The last gear and output shaft of a servo: 3.14 N m at stall, plus 125 N sideways on the horn. Heights start at the shaft's lower end.

Two 6 mm bore bearings sit at -0.1 to 2.4 and 11.95 to 14.45; the shaft must slide out of both by hand. An O-ring runs above the upper one, and the case ends at 16.0. Above that the horn needs a 25-tooth, 5.9 mm spline and an M3 thread; stay below 25.

The driving pinion is 11.1 mm away: 10 teeth, module 0.5, shift +0.42, from 6.0 to 9.9. We want 3.4:1. Wheels on its axis, 15.2 and 15.4 mm across, pass at 2.7 to 3.5 and 9.9 to 11.7. The gear's room is 18 mm across.

From below, a sensor's 3 mm shaft with a 1.5 mm blade reaches 2.7 and must turn without slack. Splashes may reach the spline. We'll build 200,000 a year.

Wheel, fine spline and a flatted blind socket in one shaft would take many cuts. At 200,000 a year I mould the piece from metal powder in stainless 420, then tap it, harden it to 53 HRC and grind the journals.

The ratio gives 34 teeth, 17.7 mm over the tips. The tooth force is 3,140 / 8.5 = 369 N, on a face 3.4 mm wide. The journals are 5.99 mm, to slide in the bearings. The collar between them is 6.5 mm, which clears the larger neighbouring wheel by 0.15.

At the spline's root, with the M3 thread inside, stall torque gives about 125 MPa in shear.

The sensor's socket has 0.1 mm of play, but four small ribs stand 0.08 mm closer than the blade is thick and take it up. A recess under the wheel and a 2.2 mm core in the shaft keep the sections more even for sintering.

CAD program (FreeCAD, mm):

```python
"""Output gear."""

import math
import FreeCAD as App
import Part
from FreeCAD import Vector

lead_in = 0.3
backlash = 0.015                            # off the thickness of each tooth, the spline's too


class Gear:
    def __init__(self, teeth, module, shift, tip_d, pressure_angle=20, backlash=backlash):
        self.teeth = teeth
        self.module = module
        self.shift = shift
        self.tip_d = tip_d
        self.pressure_angle = pressure_angle
        self.backlash = backlash


output_teeth = Gear(34, 0.5, -0.21, 17.7)   # turns in a room 18 across
spline = Gear(25, 0.22, 0.65, 5.9, 30)      # 25T servo horn spline
edge_break = 0.1
bearing_id, collar_d, collar_r = 6, 6.5, 0.5
journal_d = bearing_id - 0.01               # g6: both journals slide into their MR106 bearings by hand
lower_journal_h = 2.4
output_wheel_z, output_wheel_t = 6, 3.4
collar_top = 11.8
journal_top = 15.9
output_h, spline_h, spline_chamfer, spline_runout = 20.8, 4.6, 0.4, 0.7
recess_d, recess_depth, recess_r = 13.4, 1.4, 0.5  # under the wheel
horn_thread, horn_thread_depth = 3, 6       # M3 horn screw
horn_tap_drill, horn_hole_depth, horn_countersink = 2.5, 8, 3.7
core_d, core_z = 2.2, 5.5                   # the shaft is cored on under the thread
sensor_play, sensor_slot_depth = 0.1, 3     # the potentiometer's blade slides in its socket
sensor_rib_r, sensor_rib_dx, sensor_rib_z, sensor_grip = 0.2, 1.7, 1.5, 0.08  # four ribs bite into its flats and take up its backlash, for a push of 30 N
pot_shaft_d = 3
pot_blade_t = 1.5
ORIGIN = Vector(0, 0, 0)
Z = Vector(0, 0, 1)


def polar(r, angle):
    return Vector(r * math.cos(angle), r * math.sin(angle), 0)


def section(points):
    """Half section (radius, height) of a round piece."""
    corners = [Vector(r, 0, z) for r, z in points]
    return Part.Face(Part.makePolygon(corners + corners[:1]))


def tooth_gaps(gear, z=0):
    """The gaps between a gear's teeth; one tooth points along +x."""
    m, angle = gear.module, math.radians(gear.pressure_angle)
    pitch_r = m * gear.teeth / 2
    base_r, root_r, outer_r = pitch_r * math.cos(angle), pitch_r - m * (1.25 - gear.shift), gear.tip_d / 2 + m / 10
    thickness = m * (math.pi / 2 + 2 * gear.shift * math.tan(angle)) - gear.backlash
    involute = lambda a: math.tan(a) - a

    def flank(r, side):
        tooth = thickness / (2 * pitch_r) + involute(angle) - involute(math.acos(min(base_r / r, 1)))
        return polar(r, side * (math.pi / gear.teeth - tooth))

    foot_r = root_r + m / 5
    start_r = max(base_r, foot_r)
    middle_r = (start_r + outer_r) / 2
    edges = [Part.Arc(flank(foot_r, -1), polar(root_r, 0), flank(foot_r, 1)).toShape()]
    if start_r > foot_r:
        edges.append(Part.LineSegment(flank(foot_r, 1), flank(start_r, 1)).toShape())
    edges.append(Part.Arc(flank(start_r, 1), flank(middle_r, 1), flank(outer_r, 1)).toShape())
    edges.append(Part.Arc(flank(outer_r, 1), polar(outer_r, 0), flank(outer_r, -1)).toShape())
    edges.append(Part.Arc(flank(outer_r, -1), flank(middle_r, -1), flank(start_r, -1)).toShape())
    if start_r > foot_r:
        edges.append(Part.LineSegment(flank(start_r, -1), flank(foot_r, -1)).toShape())
    gap = Part.Face(Part.Wire(edges))
    gap.translate(Vector(0, 0, z))
    return Part.makeCompound([gap.rotated(ORIGIN, Z, (i + 0.5) * 360 / gear.teeth) for i in range(gear.teeth)])


def cut_spline(blank):
    """The spline's grooves run out toward the journal."""
    foot, r = output_h - spline_h, spline.tip_d / 2
    grooves = tooth_gaps(spline, foot).extrude(Vector(0, 0, spline_h))
    grooves = grooves.cut(Part.makeCone(r + 0.05, r - 0.4, spline_runout, Vector(0, 0, foot)))
    return blank.cut(grooves)


def sensor_socket(z, grow=0):
    """Section of the potentiometer's flatted shaft, with play."""
    r = (pot_shaft_d + 2 * sensor_play + grow) / 2
    y = (pot_blade_t + sensor_play + grow) / 2
    x = math.sqrt(r**2 - y**2)
    return Part.Wire([
        Part.Arc(Vector(x, -y, z), Vector(r, 0, z), Vector(x, y, z)).toShape(),
        Part.LineSegment(Vector(x, y, z), Vector(-x, y, z)).toShape(),
        Part.Arc(Vector(-x, y, z), Vector(-r, 0, z), Vector(-x, -y, z)).toShape(),
        Part.LineSegment(Vector(-x, -y, z), Vector(x, -y, z)).toShape()])


def output_hollows():
    """The recess under the wheel and the socket for the potentiometer."""
    floor = output_wheel_z + recess_depth
    recess = section([(collar_d / 2, output_wheel_z), (recess_d / 2, output_wheel_z), (recess_d / 2, floor), (collar_d / 2, floor)]).revolve(ORIGIN, Z, 360)
    recess = recess.makeFillet(recess_r, [e for e in recess.Edges if isinstance(e.Curve, Part.Circle) and abs(e.CenterOfMass.z - floor) < 1e-6])
    socket = Part.Face(sensor_socket(0)).extrude(Vector(0, 0, sensor_slot_depth))
    socket = socket.fuse(Part.makeLoft([sensor_socket(0, grow=2 * lead_in), sensor_socket(lead_in)], True))
    rib_x, rib_y = sensor_rib_dx / 2, (pot_blade_t - sensor_grip) / 2 + sensor_rib_r
    for x in (-rib_x, rib_x):
        for y in (-rib_y, rib_y):
            socket = socket.cut(Part.makeCylinder(sensor_rib_r, sensor_slot_depth, Vector(x, y, sensor_rib_z)))
            socket = socket.cut(Part.makeCone(sensor_rib_r / 2, sensor_rib_r, 2 * lead_in, Vector(x, y, sensor_rib_z - 2 * lead_in)))
    return recess, socket


journal, collar, tip = journal_d / 2, collar_d / 2, output_teeth.tip_d / 2
wheel_top, spline_r, chamfer_w = output_wheel_z + output_wheel_t, spline.tip_d / 2, 2 * edge_break
thread_z, hole_z = output_h - horn_thread_depth, output_h - horn_hole_depth
blank = section([
    (0, 0), (journal - lead_in, 0), (journal, lead_in), (journal, lower_journal_h), (collar, lower_journal_h), (collar, output_wheel_z),
    (tip, output_wheel_z), (tip, wheel_top - chamfer_w), (tip - chamfer_w, wheel_top),
    (collar, wheel_top), (collar, collar_top), (journal, collar_top), (journal, journal_top), (spline_r, output_h - spline_h),
    (spline_r, output_h - spline_chamfer), (spline_r - spline_chamfer, output_h), (0, output_h)]).revolve(ORIGIN, Z, 360)
blank = blank.makeFillet(collar_r, [
    e for e in blank.Edges
    if isinstance(e.Curve, Part.Circle) and abs(e.Curve.Radius - collar) + abs(e.Curve.Center.z - wheel_top) < 1e-6])
gear = cut_spline(blank)
for hollow in output_hollows():
    gear = gear.cut(hollow)
gear = gear.cut(tooth_gaps(output_teeth, output_wheel_z).extrude(Vector(0, 0, output_wheel_t)))
# Tapped hole for the horn screw
gear = gear.cut(section([
    (0, output_h), (horn_countersink / 2, output_h), (horn_thread / 2, output_h - (horn_countersink - horn_thread) / 2), (horn_thread / 2, thread_z),
    (horn_tap_drill / 2, thread_z), (horn_tap_drill / 2, hole_z), (core_d / 2, hole_z), (core_d / 2, core_z), (0, core_z)]).revolve(ORIGIN, Z, 360))

result = gear.removeSplitter()
Part.show(result)
```
